Six bars in each switchgear cabinet join the front and rear contacts of one phase, with a cross-connection at the middle. That makes 2,400 a year, each rated 600 A.

Zero is the cabinet's centre, and the bar runs front to rear. Contact pads 62 mm wide lie on top of it at both ends, each with two 14.3 mm holes at 190 and 234.45 mm from zero. A tie bar 50 mm wide is bolted below at zero through one more such hole. All bolts are 12.7 mm.

At 75 mm either side of zero the bar passes through a window 110 wide and 66 high in an insulating panel; live metal must stay 25 mm from its edges. Other brackets begin 273 mm from zero. Neighbouring phases are 240 mm away, and a 36 kA peak pushes them apart with 1,080 N per metre. Voltage is up to 17 kV, so avoid sharp edges.

All joints lie in two parallel planes one bar apart, so the link can stay straight: a sawn length of flat copper, drilled and with no bends.

The section is 50 × 6.35 mm. With its edges rounded to 3 mm it has 310 mm², which gives 1.9 A/mm² at 600 A, and 2.7 A/mm² beside a hole. Buying the bar with round edges deals with corona along its sides at no extra work. Sawing leaves sharp edges and corners at the ends, though, which would miss the need, so these are milled round to 3 mm as well.

In the panel windows it leaves 30 mm on every side. The fault push acts across the 50 mm width, the stiff way.

At 509 mm long, it ends 20 mm beyond the centres of the outer holes, and nearly 19 mm short of the nearest bracket. The five holes are symmetrical, so it can't be fitted the wrong way round. The bar is bare copper, so its joint areas are cleaned and greased before bolting.

The part in OpenSCAD (millimetres):

```openscad
// Bus link.

$fn = 96;

BAR = 6.35;
EDGE_R = 3;
NEMA_PITCH = 44.45;  // NEMA two-hole pad
NEMA_D = 25.4 * 9 / 16;
JOINT_Y = [for (k = [0:1]) -190 - k * NEMA_PITCH];
JOINT_EDGE = 20;
BUS_W = 50;
eps = 0.01;

half = JOINT_EDGE - JOINT_Y[1];

difference() {
    hull()  // round along the sides and at the sawn ends, against corona
        for (x = [-1, 1], y = [-1, 1], z = [EDGE_R, BAR - EDGE_R])
            translate([x * (BUS_W / 2 - EDGE_R), y * (half - EDGE_R), z]) sphere(r = EDGE_R);

    for (y = [0, each JOINT_Y, each -JOINT_Y])
        translate([0, y, -eps]) cylinder(d = NEMA_D, h = BAR + 2 * eps);
}
```
